Loose steel plates of 100 × 56 × 6 mm, up to nine of them and 2.2 kg in all, trim a ship model and need a level seat on its curved inside bottom. From the stern, the centre plane and the keel, the stack is centred at x = 560, 64 mm to starboard, with its underside 66 up; the hull under the stack's aft end rises from about 22 up at 38 mm out to about 60 up at 88 mm out, and a trough for the drive line ends 34 mm out. Two M6 studs at x = 535 and 585 screw into an 80 × 20 × 6 mm steel anchor that belongs under the seat, and hand-tight wing nuts pull each with about 1.7 kN. The bilge is damp; one is needed a year.

The underside has to copy a double-curved hull, once a year, so the piece is printed, in PETG, which stands the damp. It is printed with the seat on the printer's bed, which makes the seat flat.

It runs from 38 to 88 mm out: 4 mm clear of the trough and 4 mm inside the plates' outer edge. A pocket of 80.6 × 20.6 mm, open below, takes the anchor and leaves a 10 mm web under the seat. The nuts squeeze this web between anchor and plates, so their pull does not load the glue to the hull. The pressure is 3,400 N / 1,530 mm² = 2.2 MPa, low enough for a 40% fill, though the nuts will want retightening as the plastic settles. The studs pass through 6.6 mm holes.

The model, in CadQuery:

```python
"""Starboard chock."""

import cadquery as cq

GLUE_LINE = 0.15
SIDE_WALL, BILGE_WALL, BOTTOM_WALL = 10, 28, 20  # thin above the water, so that the weight lies low
WALLS = [BILGE_WALL] * 5 + [24, 14] + [SIDE_WALL] * 3  # round a station, from the centre plane to the deck
THICK_BOW_X = 1850  # ahead of this, in the bow, the wall stays thick up to the deck
NET = [
    (0, (5, 0), (5, 10), (5, 70), (5, 112), (64, 113), (110, 128), (116, 210), (124, 320)),
    (50, (5, 0), (5, 10), (5, 66), (5, 103), (70, 104), (119, 119), (123, 205), (128, 320)),
    (130, (6, 0), (8, 6), (8, 55), (6, 86), (80, 88), (130, 106), (133, 200), (135, 320)),
    (230, (10, 0), (22, 2), (26, 34), (26, 60), (94, 70), (141, 96), (143, 195), (143, 320)),
    (350, (20, 0), (42, 0), (54, 24), (68, 48), (122, 64), (153, 100), (152, 195), (152, 320)),
    (500, (38, 0), (70, 0), (96, 18), (122, 48), (153, 76), (161, 120), (160, 200), (160, 320)),
    (680, (62, 0), (100, 0), (134, 18), (157, 54), (164, 90), (165, 142), (165, 215), (165, 320)),
    *[(x, (74, 0), (114, 0), (148, 19), (165, 54), (165, 98), (165, 150), (165, 220), (165, 320)) for x in (860, 970, 1080, 1190)],
    (1340, (68, 0), (106, 0), (138, 20), (160, 56), (165, 98), (165, 150), (165, 220), (165, 320)),
    (1500, (46, 0), (80, 0), (112, 20), (138, 56), (154, 98), (160, 150), (162, 220), (164, 320)),
    (1640, (24, 0), (50, 0), (78, 18), (102, 54), (122, 98), (136, 150), (149, 220), (162, 320)),
    (1750, (10, 0), (30, 0), (52, 16), (69, 52), (85, 96), (101, 150), (125, 220), (158, 320)),
    (1815, (6, 0), (20, 0), (37, 16), (50, 50), (62, 95), (74, 150), (96, 220), (154, 320)),
    (1870, (4, 0), (14, 0), (27, 16), (37, 50), (43, 95), (51, 150), (66, 220), (102, 320)),
    (1940, (3, 0), (7, 0), (15, 16), (19, 50), (21, 95), (24, 150), (31, 220), (50, 320)),
    (2002, (2, 0), (2, 2), (2, 16), (2, 50), (2, 95), (2, 150), (2, 220), (2, 320)),
]
BED_Z = 8
TROUGH_TOP = 130
TROUGHS = [(205, 340, 24, 13, TROUGH_TOP), (285, 560, BED_Z - GLUE_LINE, 20, TROUGH_TOP), (520, 690, BED_Z - GLUE_LINE, 34, TROUGH_TOP)]  # from, to, floor, half width and top of the drive line's seat
ROUND_X = 1580
PRINT_PLAY = 0.3  # on printed holes that something is bonded into
BALLAST = (100, 56, 6)
BALLAST_STUDS = (-25, 25)
ANCHOR, ANCHOR_WEB = (80, 20, 6), 10  # two hand-tight wing nuts squeeze the chock's web between anchor and plates with 2.2 MPa
STACKS = [(560, 64, 66, 7), (560, -64, 66, 9), (ROUND_X, 0, 40, 3)]


def knots(count):
    return [0] * 3 + list(range(count - 2)) + [count - 3] * 3


def faired(values, t):
    """The cubic B-spline over these control values, at t."""
    k, span = knots(len(values)), min(int(t), len(values) - 4) + 3
    d = list(values[span - 3:span + 1])
    for r in (1, 2, 3):
        for j in range(3, r - 1, -1):
            a = (t - k[j + span - 3]) / (k[j + 1 + span - r] - k[j + span - 3])
            d[j] = d[j - 1] * (1 - a) + d[j] * a
    return d[3]


def station_curve(poles):
    """The cubic B-spline over these poles, as an edge through its points at the knots."""
    params = [float(t) for t in range(len(poles) - 2)]
    return cq.Edge.makeSpline(
        [faired(poles, t) for t in params],
        tangents=[(poles[1] - poles[0]) * 3, (poles[-1] - poles[-2]) * 3],
        parameters=params,
        scale=False,
    )


def hull_form():
    """The room inside the port side's wall, a little past the centre plane and the deck."""
    sections = []
    for step in range(3 * (len(NET) - 3) + 1):
        poles = [faired([cq.Vector(row[0], *row[i]) for row in NET], step / 3) for i in range(1, 9)]
        x = poles[0].x
        poles = [cq.Vector(x, -20, 0), cq.Vector(x, poles[0].y / 2 - 2, 0), *poles]
        bow = faired([row[0] > THICK_BOW_X for row in NET], step / 3)
        poles = [p + cq.Vector(0, -wall - bow * (BILGE_WALL - wall), BOTTOM_WALL) for p, wall in zip(poles, WALLS)]
        top = cq.Vector(x, poles[0].y, poles[-1].z)
        sections.append(cq.Wire.assembleEdges([
            station_curve(poles),
            cq.Edge.makeLine(poles[-1], top),
            cq.Edge.makeLine(top, poles[0]),
        ]))
    return cq.Solid.makeLoft(sections)


def hull_room():
    """What is bonded in may fill this: the port side's room, less the glue line."""
    return cq.Workplane(obj=hull_form()).translate((0, -GLUE_LINE, GLUE_LINE))


def chock(x, y, top, low, high):
    """In the hull's coordinates: a level seat for a stack, from y = low to high, bonded to the bottom. The studs' anchor is first bonded into a pocket under the seat."""
    along, across = ((size + 2 * PRINT_PLAY) / 2 for size in ANCHOR[:2])
    studs = (
        cq.Workplane("XY", origin=(x, y, top))
        .pushPoints([(stud, 0) for stud in BALLAST_STUDS])
        .circle(6.6 / 2)
        .extrude(-ANCHOR_WEB)
    )
    pocket = (
        cq.Workplane("XY", origin=(x, y, 0))
        .rect(2 * along, 2 * across)
        .extrude(top - ANCHOR_WEB)
    )
    # the pocket's mouth, on the hull's curved bottom
    mouth = cq.selectors.BoxSelector(
        (x - along - 1, y - across - 1, 0),
        (x + along + 1, y + across + 1, top - ANCHOR_WEB - 1),
        boundingbox=True,
    )
    return (
        cq.Workplane("XY", origin=(x, low, 0))
        .box(BALLAST[0], high - low, top, centered=(True, False, False))
        .intersect(hull_room())
        .cut(studs)
        .cut(pocket)
        .edges(mouth)
        .chamfer(1)
    )


def make_port_chock():
    return chock(*STACKS[0][:3], TROUGHS[-1][3] + 4, STACKS[0][1] + BALLAST[1] / 2 - 4)


result = make_port_chock().mirror("XZ")
```
